- Base plate of a drone's engine and generator module; 150 a year.
- Datum: the upright crank axis, with y toward the tank. The cylinder lies toward −y.
- Generator neck, 40 mm across, passes through at the datum. Four M4 engine screws on a 50 mm circle, at ±35° to the x axis on both sides.
- Rubber mounts, M4: (±90, −98) and (±90, 35).
- M3 screws: cowl (±49.5, −48) and (±49.5, −78); ignition (63, 38) and (63, −24); post (54, −102) and (64, −102); probe (−59, −94) and (−69, −94); servo (−62, 22) and (−62, −3), with 2.9 mm tapping screws instead.
- A grommet for a 20 mm hole in 3 mm sheet at (33, 30).
- Hot air from the cylinder leaves downward, round (0, −62).
- Load: 110 N down at 3 g, with constant vibration.

Every neighbour bolts to one level, so a flat sheet does the job. One laser cut makes the outline and all the holes in 6061, with no tooling. The grommet sets the thickness at 3 mm.

I check that thickness at the weakest section, straight through the middle. There the generator's 40.4 mm hole and the 46 mm air window leave about 70 mm of the 157 mm width. Half the load, 55 N, on a 90 mm lever is 5 N·m, or 47 MPa. The engine's foot stiffens this part, so the real figure is lower.

The air window is 64 × 46 mm with rounded corners, right under the cylinder.

The plate reaches 100 mm to each side at the mounts. Between them it draws in to 80 mm, and to 56 mm beside the cylinder, just outside the cowl's screws.

The 0.4 mm of play round the neck centres the engine, and the screw holes have 0.4 to 0.5 mm.

The model, in build123d:

```python
"""Cradle. The crank axis stands at (0, -20) here, so every y is 20 less than from the datum; the underside is z = 0."""

import math
from build123d import *

CLEAR = {3: 3.4, 4: 4.5, 5: 5.5}  # clearance holes for screws
FEED_D = 20
CLAMP_Y = (-118, 15)
MOUNT_X = 90
CRADLE_T = 3
POST_AT = (45, -122)
BRACKET_AT = (-50, -114)
FOOT_SCREWS = (9, 19)
ENGINE_AT = (0, -20, 300)
CASE_PCD = 50
THROTTLE_Y = -62
SERVO_FEET = (-22, 3)
COWL_SCREWS = [(x, s * 49.5) for x in (48, 78) for s in (-1, 1)]
IGNITION_AT = (63, -13)
IGNITION_EAR = 31
DOWN = (Align.CENTER, Align.CENTER, Align.MAX)


def polar(radius, count, start=0):
    return [(radius * math.cos(a := math.radians(start + 360 * k / count)), radius * math.sin(a)) for k in range(count)]


def swung(points, angle):
    c, s = math.cos(math.radians(angle)), math.sin(math.radians(angle))
    return [(x * c - y * s, x * s + y * c) for x, y in points]


def level(points, z):
    return [(x, y, z) for x, y in points]


def seat(point, out=(0, 0, 1)):
    """The place of a screw or hole whose head looks along out."""
    return Plane(point, z_dir=out).location


def outline(points, plane=Plane.XY):
    """A sketch through (x, y) or (x, y, corner radius)."""
    with BuildSketch(plane) as sketch:
        with BuildLine():
            Polyline(*[p[:2] for p in points], close=True)
        make_face()
        for x, y, radius in [p for p in points if len(p) > 2 and p[2]]:
            fillet(sketch.vertices().sort_by_distance((x, y, 0))[0], radius)
    return sketch.sketch


def holes(points, d, depth, out=(0, 0, 1)):
    with Locations(*[seat(p, out) for p in points]):
        Cylinder(d / 2, depth, align=DOWN, mode=Mode.SUBTRACT)


MOUNTS = [(s * MOUNT_X, y) for s in (1, -1) for y in CLAMP_Y]
ENGINE_SCREWS = polar(CASE_PCD / 2, 2, 55) + polar(CASE_PCD / 2, 2, 125)
POST_SCREWS = [(POST_AT[0] + x, POST_AT[1]) for x in FOOT_SCREWS] + [(BRACKET_AT[0] - x, BRACKET_AT[1]) for x in FOOT_SCREWS]
SERVO_SCREWS = [(THROTTLE_Y, ENGINE_AT[1] - x) for x in SERVO_FEET]
PHASE_HOLE = (33, 10)  # the generator's leads rise from its coils through a grommet
COWL_HOLES = [(ENGINE_AT[0] + x, ENGINE_AT[1] + y) for x, y in swung(COWL_SCREWS, -90)]
IGNITION_SCREWS = [(IGNITION_AT[0], IGNITION_AT[1] + s * IGNITION_EAR) for s in (-1, 1)]

near, far = CLAMP_Y
side = [(MOUNT_X + 10, near - 13, 8), (MOUNT_X + 10, near + 16, 8), (56, near + 22, 14), (56, -54, 8), (80, -50, 6), (80, far - 11, 4), (MOUNT_X + 10, far - 10, 8), (MOUNT_X + 10, far + 11, 8)]
with BuildPart() as cradle:
    extrude(outline(side + [(-x, y, r) for x, y, r in side[::-1]]), CRADLE_T, dir=(0, 0, 1))
    holes([(*ENGINE_AT[:2], CRADLE_T)], 40.4, CRADLE_T)
    holes([(ENGINE_AT[0] + x, ENGINE_AT[1] + y, CRADLE_T) for x, y in swung(ENGINE_SCREWS, -90)] + level(MOUNTS, CRADLE_T), CLEAR[4], CRADLE_T)
    holes(level(POST_SCREWS + SERVO_SCREWS + COWL_HOLES + IGNITION_SCREWS, CRADLE_T), CLEAR[3], CRADLE_T)
    holes([(*PHASE_HOLE, CRADLE_T)], FEED_D, CRADLE_T)
    with BuildSketch():  # cooling air leaves here
        with Locations((0, -82)):
            RectangleRounded(64, 46, 8)
    extrude(amount=CRADLE_T, mode=Mode.SUBTRACT)

result = cradle.part
```
